This part closes the rear of a servo motor and carries its rear bearing, brake and encoder. Measure rearward from the housing's end face, seen from behind.

- Housing: bore 122; outline of four lobes 85.4 wide reaching 65 from the axis, on a 127 round. A 2 mm dowel stands out 3.5 at (14.5, -62).
- Four M5 screws with 9 mm washers: the first at (-37.2, 57.2), the others every 90°.
- Brake: 92 across, seated at 44.5. Three M4 threads at radius 32, one straight down; 4 mm dowel at (32.3, 0). Torque 12 N m.
- Bearing 47 x 14 at 46 to 60, sliding, 327 N radial, with a 2 mm spring washer behind.
- Encoder ears at 67: three M3 screws at radius 28.5, one straight up.
- Cover: bore 78.4, joint at 50.6 over a 2 mm gasket; four M4 screws at radius 52, on the diagonals.
- Leads leave through an 8 mm sealing insert, 46 above the axis.

IP65; 20,000 a year.

The bearing, the brake and the housing must share one axis, so one piece holds all three seats: a die casting in A380, with spigot, brake recess and bearing seat turned in one chucking.

The bearing seat is 47.02, loose enough for the ring to slide, and ends at 62 to leave the washer its 2 mm. The brake sits in a recess 92.06 wide and 2 deep, on a 4.5 wall that its screws pass from behind.

Each lobe is cut back to 30.7 on one side. That leaves an ear 6.5 thick for the tie screw, whose washer clears the cut wall by about 2 and the round body by 0.3. Hollows from both faces leave the lobes' corners with outer walls of 2 to 3 and a 6.5 web between the hollows, since solid corners would shrink and turn porous. The middle of each lobe stays about 7 thick.

The spigot carries an O-ring groove 2.15 wide and 1.2 deep. Behind, a 78 spigot centres the cover, and four pads 1.6 high stop it at the right squeeze of the gasket.

CAD program (CadQuery, mm):

```python
"""Rear shield.

z = 0 is the housing's end face, and z runs rearward. HOUSING_END, REAR_BEARING_AT, REAR_BEARING_END and ENCODER_AT
count from the motor's mounting face, 104 further forward.
"""

import math
import cadquery as cq

THREADS = {2.5: (0.45, 2.05), 3: (0.5, 2.5), 4: (0.7, 3.3), 5: (0.8, 4.2), 6: (1.0, 5.0)}
DRILL_POINT = 140
STOCK = 0.5  # machining stock on the die castings
LEAD_IN = 0.5
CAST_FILLET = 1  # halved at the roots of the bearing hub, the encoder's posts and the inside of the cover's spigot
FIT = 0.03  # play of a spigot in its bore
FRAME = 130
FLANGE_T = 12
REAR_BEARING = (20, 47, 14)
REAR_BEARING_AT = 150
REAR_BEARING_END = REAR_BEARING_AT + REAR_BEARING[2]
WAVE_GAP = 2
HOUSING_L = 92
HOUSING_END = FLANGE_T + HOUSING_L
LOBE_HALF = 42.7
LOBE_CROWN = 800
LOBE_CORNER = 3
WAIST_R = 63.5
WAIST_FILLET = 6
STATOR_BORE = 122  # JS7
SPIGOT_L = 5
O_GROOVE = (1.55, 2.15, 1.2)  # from the joint face, width, depth under the bore
TIE_AT = (-37.2, 57.2)
TIE_HOLE = 5.5
DOWEL_AT = (14.5, -62)
DOWEL_SOCKET = (2.1, 4.5)  # in the shields
SHIELD_L = 49
SHIELD_DRAFT = 0.7
SHIELD_EDGE = 0.8
EAR_T = 6.5
NOTCH_HALF = 30.7
CORING_WALL = 2
CORING = ((18, LOBE_HALF - CORING_WALL), (CORING_WALL - NOTCH_HALF, -18))  # spans of the hollows in each lobe
CORING_DEPTH = (18.5, 24.5)  # from the joint face and from the back
SHIELD_WALL = 4.5
SHIELD_FLOOR = SHIELD_L - SHIELD_WALL
SHIELD_ROOM_R = 58.2
REAR_HUB_R = 28
REAR_SEAT_END = REAR_BEARING_END + WAVE_GAP - HOUSING_END
REAR_HUB_END = REAR_SEAT_END + 3
REAR_WEB_BORE = 36
COVER_SPIGOT = (72.5, 78, 4)  # bore, outside, height
COVER_SCREW_R = 52
COVER_BOSS = (9, 10.5)  # diameter and height
BRAKE_D = 92
BRAKE_DOWEL = (4, 8)
BRAKE_DOWEL_AT = (32.3, 0)
BRAKE_RECESS = (BRAKE_D + 0.06, 2)
BRAKE_SCREW_R = 32
ENCODER_AT = HOUSING_END + REAR_HUB_END + 2
ENCODER_SCREW_R = 28.5
ENCODER_POST = 7
PASSAGE = (8, 46)  # diameter of the leads' hole, and its height above the axis
FRAME_GASKET = (2, 1.6)
COVER_PAD = 8
COVER_HOLE = 4.5


def tan(degrees):
    return math.tan(math.radians(degrees))


def turn(point, degrees):
    """The point turned about the axis."""
    c, s = math.cos(math.radians(degrees)), math.sin(math.radians(degrees))
    return (point[0] * c - point[1] * s, point[0] * s + point[1] * c)


def ring_of(point, count, first=0):
    return [turn(point, first + k * 360 / count) for k in range(count)]


TIE_HOLES = ring_of(TIE_AT, 4)
BRAKE_HOLES = ring_of((0, -BRAKE_SCREW_R), 3)
ENCODER_HOLES = ring_of((0, ENCODER_SCREW_R), 3)
COVER_HOLES = ring_of((COVER_SCREW_R, 0), 4, 45)
COVER_THREAD = (10.5, 12.5)
ENCODER_THREAD = (7.5, 9)


def turned(points):
    """A round piece, from the (radius, z) corners of half its section."""
    return cq.Workplane("XZ").polyline(points).close().revolve(360, (0, 0, 0), (0, 1, 0))


def discs(diameter, z=0, points=((0, 0),)):
    """Circles at height z, ready to extrude."""
    return cq.Workplane("XY", origin=(0, 0, z)).pushPoints(list(points)).circle(diameter / 2)


def drilled(diameter, depth, thread=None):
    """A blind hole down from z = 0 with the drill's point; thread: its diameter and depth."""
    r = diameter / 2
    mouth = [(thread[0] / 2, 0), (thread[0] / 2, -thread[1]), (r, -thread[1])] if thread else [(r, 0)]
    return turned([(0, 0), *mouth, (r, -depth), (0, -depth - r / tan(DRILL_POINT / 2))])


def tapped(size, depths):
    return drilled(THREADS[size][1], depths[1], (size, depths[0]))


def lobes(notched=False, inset=0):
    """The body's outline: four crowned lobes on a round waist. notched cuts each lobe back on one side."""
    side, waist = LOBE_HALF - inset, WAIST_R - inset
    short = NOTCH_HALF if notched else side

    def crown(x):
        return FRAME / 2 - LOBE_CROWN + math.sqrt((LOBE_CROWN - inset) ** 2 - x**2)

    def root(x):
        return math.sqrt(waist**2 - x**2)

    def reach(v):
        return math.hypot(v.X, v.Y)

    outline = cq.Workplane("XY").moveTo(side, root(side))
    for angle in (0, 90, 180, 270):
        outline = (
            outline.lineTo(*turn((side, crown(side)), angle))
            .threePointArc(turn((0, crown(0)), angle), turn((-short, crown(short)), angle))
            .lineTo(*turn((-short, root(short)), angle))
            .threePointArc(turn((0, waist), angle + 45), turn((-root(side), side), angle))
        )
    face = cq.Face.makeFromWires(outline.close().val())
    face = face.fillet2D(LOBE_CORNER - inset, [v for v in face.Vertices() if reach(v) > waist + 1])
    return face.fillet2D(WAIST_FILLET + inset, [v for v in face.Vertices() if reach(v) < waist + 0.01])


def lobed(outline, z, height):
    """A drafted block on the outline, up from z."""
    return cq.Workplane("XY").add(outline.moved(cq.Location((0, 0, z)))).extrude(height, taper=SHIELD_DRAFT)


def coring(span, spigot, z, depth, angle, inset=0):
    """A hollow outside the cast spigot that keeps the wall of a lobe even; it opens on z. inset follows the lobe's own draft."""
    mouth = (
        cq.Sketch()
        .push([(0, FRAME / 2 - LOBE_CROWN)])
        .circle(LOBE_CROWN - CORING_WALL - inset)
        .reset()
        .push([((span[0] + span[1]) / 2, FRAME / 2)])
        .rect(span[1] - span[0] - 2 * inset, FRAME, mode="i")
        .reset()
        .circle(spigot / 2 - 3 * inset, mode="s")
        .reset()
        .vertices()
        .fillet(1.6)
        .reset()
    )
    return cq.Workplane("XY", origin=(0, 0, z)).placeSketch(mouth).extrude(depth, taper=angle)


def spigot_profile(bore, face, way):
    """A spigot with its O-ring groove, from the joint face to its end; way: +1 or -1 along z."""
    r, root = (bore - FIT) / 2, bore / 2 - O_GROOVE[2]
    start, end = O_GROOVE[0], O_GROOVE[0] + O_GROOVE[1]
    steps = [(r, 0), (r, start), (root, start), (root, end), (r, end), (r, SPIGOT_L - LEAD_IN), (r - LEAD_IN, SPIGOT_L)]
    return [(radius, face + way * z) for radius, z in steps]


ENCODER_FACE = ENCODER_AT - HOUSING_END


def shield_casting():
    floor, mouth = SHIELD_FLOOR - STOCK, -SPIGOT_L - STOCK
    casting = lobed(lobes(True, (EAR_T + STOCK) * tan(SHIELD_DRAFT)), EAR_T, SHIELD_L - EAR_T)
    casting = casting.faces(">Z").edges().fillet(SHIELD_EDGE)
    casting = casting.union(lobed(lobes(), -STOCK, EAR_T + STOCK))
    casting = casting.union(discs(STATOR_BORE + 3 * STOCK, -STOCK).extrude(-SPIGOT_L, taper=3))

    # Behind: the cover's spigot, the bearing hub, the encoder's posts and the cover's pads
    inner, outer, top = COVER_SPIGOT[0] / 2, COVER_SPIGOT[1] / 2, SHIELD_L + COVER_SPIGOT[2]
    casting = (
        casting.union(turned([(inner, SHIELD_L), (inner + 0.4, top), (outer - 0.7, top), (outer - 0.2, top - 0.6), (outer, SHIELD_L)]))
        .union(discs(2 * REAR_HUB_R, SHIELD_L).extrude(REAR_HUB_END - SHIELD_L, taper=1.5))
        .union(discs(ENCODER_POST + 1, SHIELD_L, ENCODER_HOLES).extrude(ENCODER_FACE + STOCK - SHIELD_L, taper=1.5))
    )
    reach = inner + 0.5
    roots = cq.selectors.BoxSelector((-reach, -reach, SHIELD_L - 0.1), (reach, reach, SHIELD_L + 0.1), boundingbox=True)
    casting = casting.edges(roots).fillet(CAST_FILLET / 2)
    casting = casting.union(discs(COVER_PAD, SHIELD_L, COVER_HOLES).extrude(FRAME_GASKET[1], taper=5))

    # Inside: the brake's room with its recess, the cored bearing seat and the bosses for the cover's screws
    ledge, recess, seat = SHIELD_FLOOR - BRAKE_RECESS[1], BRAKE_RECESS[0] / 2 - 0.4, REAR_BEARING[1] / 2 - 0.3
    room, web = SHIELD_ROOM_R - (SHIELD_L - 3 - mouth) * tan(1), SHIELD_L - 3
    casting = casting.cut(
        turned([
            (0, mouth), (SHIELD_ROOM_R, mouth), (room, web - 1), (room - 1, web), (recess + 4.2, web), (recess + 3.2, web - 1),
            (recess + 3, ledge), (recess, ledge), (recess - 0.15, floor), (seat, floor),
            (seat - 0.7, REAR_SEAT_END - STOCK), (REAR_WEB_BORE / 2 + 0.3, REAR_SEAT_END - STOCK),
            (REAR_WEB_BORE / 2, REAR_HUB_END), (0, REAR_HUB_END),
        ])
    )
    bosses = (
        cq.Workplane("XY", origin=(0, 0, web))
        .polarArray(COVER_SCREW_R + 2, 45, 360, 4)
        .slot2D(4 + COVER_BOSS[0], COVER_BOSS[0])
        .extrude(-COVER_BOSS[1], taper=3)
    )
    casting = casting.union(bosses)
    for face, depth in ((-STOCK, CORING_DEPTH[0]), (SHIELD_L, -CORING_DEPTH[1])):
        for span in CORING:
            hollow = coring(span, STATOR_BORE + 4 * STOCK, face, depth, 2, max(face, 0) * tan(SHIELD_DRAFT))
            for angle in (0, 90, 180, 270):
                casting = casting.cut(hollow.rotate((0, 0, 0), (0, 0, 1), angle))
    return casting


def shield_bore():
    """The brake's recess and the bearing seat, from the front."""
    recess, seat, ledge = BRAKE_RECESS[0] / 2, (REAR_BEARING[1] + 0.02) / 2, SHIELD_FLOOR - BRAKE_RECESS[1]
    return [(recess + LEAD_IN, ledge), (recess, ledge + LEAD_IN), (recess, SHIELD_FLOOR), (seat + 0.8, SHIELD_FLOOR), (seat, SHIELD_FLOOR + 0.8),
            (seat, REAR_SEAT_END), (REAR_WEB_BORE / 2 - 1, REAR_SEAT_END)]


shield = (
    shield_casting()
    .cut(turned([(FRAME, 0), *spigot_profile(STATOR_BORE, 0, -1), (shield_bore()[0][0], -SPIGOT_L), *shield_bore(),
                 (0, REAR_SEAT_END), (0, -SPIGOT_L - 2), (FRAME, -SPIGOT_L - 2)]))
    .cut(discs(FRAME, ENCODER_FACE).extrude(2))
    .cut(discs(TIE_HOLE, EAR_T, TIE_HOLES).extrude(-EAR_T))
    .cut(discs(COVER_HOLE, SHIELD_L, BRAKE_HOLES).extrude(-SHIELD_WALL))
    .cut(discs(BRAKE_DOWEL[0], SHIELD_L, [BRAKE_DOWEL_AT]).extrude(-SHIELD_WALL))
    .cut(discs(PASSAGE[0], SHIELD_L, [(0, PASSAGE[1])]).extrude(-SHIELD_WALL - BRAKE_RECESS[1]))
)
for x, y in COVER_HOLES:
    shield = shield.cut(tapped(4, COVER_THREAD).translate((x, y, SHIELD_L + FRAME_GASKET[1])))
for x, y in ENCODER_HOLES:
    shield = shield.cut(tapped(3, ENCODER_THREAD).translate((x, y, ENCODER_FACE)))
shield = shield.cut(drilled(*DOWEL_SOCKET).rotate((0, 0, 0), (1, 0, 0), 180).translate((*DOWEL_AT, 0)))

result = shield
```
